Background: a prosthetic socket has a small hanging ring to which a 20 mm webbing strap is attached when the wearer wants extra security.

Requirements, measured from the axis of the ring's upper bar:
- the bar turns in a channel 3.2 mm wide and 21.6 mm long, in a plastic tab;
- the tab's lower edge is 4.6 mm below the axis, and the webbing must thread through below it;
- the ring swings from lying flat on the socket to 150° outward;
- it carries 150 N through the webbing;
- it touches skin and clothing and meets sweat, so no sharp end may be exposed;
- 300 a year are needed.

A rectangle suits flat webbing better than a round ring, which would bunch it. The ring is bent from 2.7 mm stainless 304 wire, 27 × 13 mm on its centre lines. Inside it is 24.3 mm wide, which takes the 20 mm strap, and 7 mm remains open below the tab.

The wire leaves 0.5 mm of play in the channel. Its two ends meet at the middle of the upper bar with a 0.4 mm gap. The tab hides them there and keeps them in line, so the ring needs no weld.

With the pull spread over 20 mm and no help from the corners, the lower bar sees 637 N·mm. Divided by 1.93 mm³ that is 330 MPa, which drawn 304 wire stands. The corners are bent on a 3.5 mm centre-line radius, and tumbling smooths the surface.

The model, in build123d:

```python
"""Strap ring."""

from build123d import *

RING_W, RING_H, RING_R, RING_WIRE, RING_GAP = 27, 13, 3.5, 2.7, 0.4

with BuildPart() as part:
    with BuildLine() as path:
        FilletPolyline((RING_GAP / 2, 0), (RING_W / 2, 0), (RING_W / 2, -RING_H), (-RING_W / 2, -RING_H), (-RING_W / 2, 0), (-RING_GAP / 2, 0), radius=RING_R)
    with BuildSketch(Plane.YZ.offset(RING_GAP / 2)):
        Circle(RING_WIRE / 2)
    sweep(path=path.wire())

result = part.part
```
